Some 500 of these plates a year hold up the live end of a variable vacuum capacitor, tested at 5 kV peak, on an earthed metal base. From the capacitor's axis, the base's inner floor lies 112 mm below, with a 2 mm inside bend radius; its lip rises 14 mm against the plate's outer face and takes two M4 through screws, 105 mm below the axis and 60 mm apart. On the inner face sits a live flange, 78 mm across and 3 mm thick, with three M4 through screws on a 66 mm circle, the first 30° from the line down to the base. Their cheese heads are 7 mm across and 2.6 mm high, come on the outer face, and must not be touchable by a flat object laid there. The plate shares a 1.8 kg load in air up to 100 °C, within a width of 95 mm.

The plate is the insulator between the live flange and the base, so it is G10 glass laminate, which is also stiff enough to stand as a bracket. It is routed and drilled, because a laser would char the edges and leave a conducting path.

At 10 mm thick, it has room to sink the live screw heads. Each sits in a pocket 8 mm across and 3 mm deep, 0.4 mm below the outer face, with 7 mm of laminate under it. The shortest path over the surface from a live pocket to the base's lip is about 65 mm, ample for 5 kV.

There is no window, so the plate also covers the live end. The outline is 85 mm wide and stops 2 mm above the base's floor to clear the bend. All five through holes are 4.5 mm for M4.

The part in OpenSCAD (millimetres):

```openscad
// Rear plate. The origin is on the capacitor's axis, in the inner face; +X points down to the base and +Z to the outer face.

$fn = 96;
eps = 0.01;

WIDTH = 85;
PLATE_END = 41.5;
PLATE_CORNER = 15;
REAR_T = 10;
BASE_Y = 112;
BASE_BEND = 2;
JOINT_Y = 105;
JOINT_PITCH = 60;
JOINT_HOLES = [[JOINT_Y, -JOINT_PITCH / 2], [JOINT_Y, JOINT_PITCH / 2]];
SINK_D = 8;  // keeps the live screw heads under the rear plate's face
SINK_L = 3;
M4_CLEAR = 4.5;
STUB_D = 47;
REAR_FLANGE = [STUB_D, 78, 17, 66];
BOLTS = 3;
BOLT_START = 30;

module plate_outline() {
    half = [
        [-PLATE_END, WIDTH / 2 - PLATE_CORNER],
        [PLATE_CORNER - PLATE_END, WIDTH / 2],
        [BASE_Y - BASE_BEND, WIDTH / 2]
    ];
    polygon(concat(half, [for (i = [len(half) - 1 : -1 : 0]) [half[i].x, -half[i].y]]));
}

module plate(thickness, flange, bolt_hole) {
    difference() {
        linear_extrude(thickness)
            plate_outline();
        for (p = JOINT_HOLES)
            translate([p.x, p.y, -eps])
                cylinder(d = M4_CLEAR, h = thickness + 2 * eps);
        bolt_places(flange)
            translate([0, 0, -eps])
                cylinder(d = bolt_hole, h = thickness + 2 * eps);
    }
}

module bolt_places(flange) {
    for (k = [0 : BOLTS - 1])
        rotate([0, 0, BOLT_START + k * 360 / BOLTS])
            translate([flange[3] / 2, 0, 0])
                children();
}

difference() {
    plate(REAR_T, REAR_FLANGE, M4_CLEAR);
    bolt_places(REAR_FLANGE)
        translate([0, 0, REAR_T - SINK_L])
            cylinder(d = SINK_D, h = SINK_L + eps);
}
```
